A painted 75 mm square steel rail slides lengthwise 1.45 m, some 60 times a day, and needs a dry side guide on its outboard face. There are four such places on a tool, 20 a year.

Datum is the rail's centre height. A steel upright 32 mm wide and 10 mm thick stands 16.65 mm from the rail's face. Welding moves that gap between 15.65 and 18.15 mm, and shims of 0.5 to 3 mm are available to go behind the pad. We want 0.15 mm of play. The upright has countersunk holes for two M5 × 25 screws, 30 mm above and 8 mm below datum.

Roller spacers cross 45 mm above or below datum, depending on the station. The rail may twist and press on one edge with 400 N. Fibre dust rules out grease.

Acetal slides dry on painted steel and saws cleanly from strip, so the pad is a plain block with two tapped holes. For 20 a year that needs no mould.

The thickness is 15 mm. With a 1.5 mm shim and 0.15 mm of play it fills the nominal 16.65 mm gap, and thinner or thicker shims take up the frame's error.

It is 80 mm tall, so it covers the full 75 mm face and still clears the spacers by 5 mm. Along the rail it is 60 mm, wider than its upright. If a twisted rail bears on only a 20 mm strip, the pressure is 400 / (60 × 20) = 0.33 MPa.

The M5 threads go right through. An M5 × 25 screw uses 10 mm in the upright and 1.5 mm in the shim, so it ends 1.5 mm short of the sliding face. With a thinner shim it comes closer, so its length must be checked when shimming.

CAD program (FreeCAD, mm):

```python
"""Guide pad."""

import FreeCAD as App
import Part
from FreeCAD import Vector

SIDES = (1, -1)  # upper, lower screw
PAD_W = 60
PAD_H = 80
PAD_T = 15
PAD_PITCH = 38
PAD_SCREW = 5
PAD_SCREW_ZS = [11 + k * PAD_PITCH / 2 for k in SIDES]


def holes(sketch, points, d):
    """Round holes in the sketch that is being drawn."""
    for x, y in points:
        circle = Part.makeCircle(d / 2, Vector(x, y, 0))
        sketch = sketch.cut(Part.Face(Part.Wire(circle)))
    return sketch


def plate(sketch, t):
    return sketch.translated(Vector(0, 0, -t / 2)).extrude(Vector(0, 0, t))


sketch = Part.makePlane(PAD_W, PAD_H, Vector(-PAD_W / 2, -PAD_H / 2, 0))
sketch = holes(sketch, [(0, z) for z in PAD_SCREW_ZS], PAD_SCREW)  # M5

result = plate(sketch, PAD_T)
Part.show(result)
```
